This is the visible body of an oven door, which carries its windows, latch and hinge parts. Sizes run from the centre of its front face. An outer glass, 455 × 350, lies behind the face, with padding over the last 7 mm of its top and bottom edges. Four studs for the inner pane stand at ±246 across and ±187 up, each pushed forward with up to 47 N. The latch's Ø10 spindle is 256 left and 3 down. Ø8 hinge pins enter from above and below, 277 right and 18 behind the face; M4 screws reach them from the right edge, 249.5 up and down. A 15 × 30 tube runs inside that edge, its 30 mm side centred on the pins. Room: 512 high between the hinges, 290 to the right, 300 to the left and 40 deep. Hands grip the rims. 1,200 a year.

A folded pan gives a stiff door from one sheet: 1.5 mm DC01, 578 × 510 × 36, laser-cut, folded and powder-coated. Pressing it would need a large tool that 1,200 a year hardly repays.

The upright edges end in 10 mm returns, which stiffen them and give the hand a blunt rim. Between face and return there are 33 mm, so the 30 mm tube fits. The upright edges also lap the corners and close them to a slit of 1 mm.

The window is 398 × 335. Its height hides the padding, which leaves 336 of clear glass. Holes are Ø10.6 for the spindle, Ø9 for the pins and Ø4.5 for their screws; the pins are guided by parts inside, so the sheet only clears them.

I break the edges by 0.3 where hands go: round the window, along the back of the rims and at the corner laps. The other edges stay as cut.

CAD program (CadQuery, mm):

```python
"""Door pan. Its edges are broken round the window, at the corners' laps, and along the back of the rims that a hand takes it by."""

import cadquery as cq

EDGE_BREAK = 0.3  # on the cut edges of the outer sheets that a hand meets
MID_X, MID_Z = 430, 270  # axis of chamber, door and window
DOOR_W, DOOR_H, DOOR_D, DOOR_Y = 578, 510, 36, -48
DOOR_T, DOOR_R, DOOR_RETURN = 1.5, 1, 10
WINDOW_W, WINDOW_H, WINDOW_R = 398, 335, 19
PIVOT_X, PIVOT_Y = 707, -30
BLOCK_T = 8
STILE_L = DOOR_H - 2 * (DOOR_T + BLOCK_T)
HINGE_BUSH = (8, 10, 5.5, 15)
PIN_D = HINGE_BUSH[0]
LATCH_X = 174
LATCH_Z = 267
SPINDLE_D = 10
CLEAR = {3: 3.4, 4: 4.5, 5: 5.5, 6: 6.6, 8: 9}


def block(x, y, z, bottom):
    """A box centred on the z axis that stands on the given height."""
    return cq.Workplane("XY", origin=(0, 0, bottom)).box(x, y, z, centered=(True, True, False))


def door_sheet():
    """Folded pan with returned edges and lapped corners; its face lies on z = 0."""
    w, bend = DOOR_W / 2, DOOR_R + DOOR_T
    inner_w, inner_h = DOOR_W - 2 * DOOR_T, DOOR_H - 2 * DOOR_T
    upright_l, level_l = DOOR_H - 2 * bend, DOOR_W - 2 * bend

    # face and upright edges
    uprights = (
        block(DOOR_W, upright_l, DOOR_D, -DOOR_D)
        .edges("|Y").fillet(bend)
        .cut(block(inner_w, upright_l, DOOR_D - 2 * DOOR_T, DOOR_T - DOOR_D).edges("|Y").fillet(DOOR_R))
        .cut(block(DOOR_W - 2 * DOOR_RETURN, upright_l, DOOR_T, -DOOR_D))
    )
    # top and bottom edges
    levels = (
        block(level_l, DOOR_H, DOOR_D, -DOOR_D)
        .edges("|X and >Z").fillet(bend)
        .cut(block(level_l, inner_h, DOOR_D - DOOR_T, -DOOR_D).edges("|X and >Z").fillet(DOOR_R))
    )
    # the upright edges lap the corners
    laps = (
        cq.Workplane("XY", origin=(0, 0, -DOOR_D / 2))
        .rarray(DOOR_W - DOOR_T, 1, 2, 1)
        .box(DOOR_T, DOOR_H, DOOR_D - 2 * bend)
    )

    window = block(WINDOW_W, WINDOW_H, DOOR_T, -DOOR_T).edges("|Z").fillet(WINDOW_R)
    spindle = (
        cq.Workplane("XY", origin=(LATCH_X - MID_X, LATCH_Z - MID_Z, 0))
        .circle(SPINDLE_D / 2 + 0.3)
        .extrude(-DOOR_T)
    )
    pivot = (
        cq.Workplane("XZ", origin=(PIVOT_X - MID_X, 0, DOOR_Y - PIVOT_Y))
        .circle(CLEAR[PIN_D] / 2)
        .extrude(DOOR_H / 2, both=True)
    )
    # for the pins' set screws
    screws = (
        cq.Workplane("YZ", origin=(w, 0, DOOR_Y - PIVOT_Y))
        .rarray(STILE_L + BLOCK_T, 1, 2, 1)
        .circle(CLEAR[4] / 2)
        .extrude(-DOOR_T)
    )
    return uprights.union(levels).union(laps).cut(window).cut(spindle).cut(pivot).cut(screws)


pan = door_sheet()
window = pan.edges(
    cq.selectors.BoxSelector(
        (-WINDOW_W / 2 - 1, -WINDOW_H / 2 - 1, -0.1),
        (WINDOW_W / 2 + 1, WINDOW_H / 2 + 1, 0.1),
    )
)
# all round the top and bottom rims, and the free edges of the returns
backs = pan.edges("<Z").filter(
    lambda e: abs(e.Center().y) > DOOR_H / 2 - DOOR_T - 0.1
    or abs(e.Center().x) < DOOR_W / 2 - DOOR_RETURN + 0.1
)
laps = pan.edges("|Z").filter(
    lambda e: abs(e.Center().y) > DOOR_H / 2 - 0.1
    and abs(e.Center().x) > DOOR_W / 2 - DOOR_T - 0.1
)
pan = pan.newObject(window.vals() + backs.vals() + laps.vals()).chamfer(EDGE_BREAK)

result = pan
```
